Please design the clamp that holds two cables and an air tube in place along a motion stage. It must keep the pull of the rolling loops off the connectors, yet leave the tube's 2.5 mm bore open.

Datum: midway between the two screws, z 0 on the seat, lines along y.

- All three lines are 4 mm across, at x -12.5, -3 and 9.5 mm.
- Two countersunk M3 screws at x ±18 mm.
- Some seats are flat aluminium with M3 threads. Others are sheet trays, whose threaded posts are 4.2 mm across and stand 3.3 mm proud. One clamp must fit both.
- The shortest seat is 16 mm along the lines, and runs from x -22 to 23 mm.

Some clamps hang upside down and some ride on the carriages. Cables are changed in place, in a cleanroom. We use nine a stage, 360 a year.

One small bar has to grip three soft lines evenly on two kinds of seat. It is milled from 6061-T6 square bar and anodised, 44 x 10 x 6 mm.

- **Grooves:** 4 mm wide with a round roof, and 3.8 mm deep. A 4 mm line is squeezed by 0.2 mm, or 5 %, once the clamp is down on its seat. The seat stops the screws from crushing the tube, however hard they are turned.
- **Roof:** 2.2 mm of metal stays above each groove.
- **Post seats:** counterbores 4.5 mm across and 3.5 mm deep clear the 3.3 mm posts, so the clamp also lies flat on a tray. On a plain seat only the screws pass through them.
- **Screws:** countersunk at x ±18 mm, outside all three lines, so any line can be lifted out once the clamp is off.

CAD program (build123d, mm):

```python
"""Cable clamp."""

from collections import namedtuple
from build123d import *

LANES = ((-37.5, 7), (-28, 6), (-15.5, 5.5))
CLAMP_X, CLAMP_L, CLAMP_W, CLAMP_H, CLAMP_PITCH = -25, 44, 10, 6, 36
LINE_D, LINE_GRIP = 4, 3.8  # both cables and the tube; at each clamp a groove squeezes them 5 %
CLAMP_SINK = 2.24 * 3  # head of ISO 10642 M3
Holes = namedtuple("Holes", "name at along d depth tap thread cbore ream sink", defaults=(0, 0, None, None, 0))
CLEAR = {3: 3.4, 4: 4.5, 5: 5.5, 6: 6.6}
UP = (0, 0, 1)
SIDES = (-1, 1)
STANDS, HANGS = (Align.CENTER, Align.CENTER, Align.MIN), (Align.CENTER, Align.CENTER, Align.MAX)
CLAMP_SEATS = Holes("standoff seats", [(s * CLAMP_PITCH / 2, 0, 0) for s in SIDES], UP, 0, 0, cbore=(4.5, 3.5))


def mouths(holes, sunk=0):
    """A place in each hole, so far under its mouth, with z pointing out."""
    way = Vector(holes.along)
    return [Plane(Vector(p) + way * sunk, z_dir=-way).location for p in holes.at]


def drill(table):
    """Cuts a table of holes into the part that is being built."""
    for holes in table:
        with Locations(mouths(holes)):
            for d, depth in ((holes.d, holes.depth), (holes.tap, holes.thread), holes.cbore or (0, 0), holes.ream or (0, 0)):
                if d:
                    Cylinder(d / 2, depth, align=HANGS, mode=Mode.SUBTRACT)
            if holes.sink:
                Cone(0, holes.sink / 2, holes.sink / 2, align=HANGS, mode=Mode.SUBTRACT)


def jaw():
    """Three grooves, in line with the lanes, in which the cables and the tube are squeezed."""
    with BuildSketch(Plane.XZ, mode=Mode.PRIVATE) as grooves:
        with Locations([(x - CLAMP_X, 0) for x, _ in LANES]):
            SlotOverall(2 * LINE_GRIP, LINE_D, rotation=90)
    return grooves.sketch


with BuildPart() as clamp:
    Box(CLAMP_L, CLAMP_W, CLAMP_H, align=STANDS)
    extrude(jaw(), amount=CLAMP_W, both=True, mode=Mode.SUBTRACT)
    with Locations((0, 0, CLAMP_H)), GridLocations(CLAMP_PITCH, 1, 2, 1):
        CounterSinkHole(CLEAR[3] / 2, CLAMP_SINK / 2, counter_sink_angle=90)
    drill([CLAMP_SEATS])

result = clamp.part
```
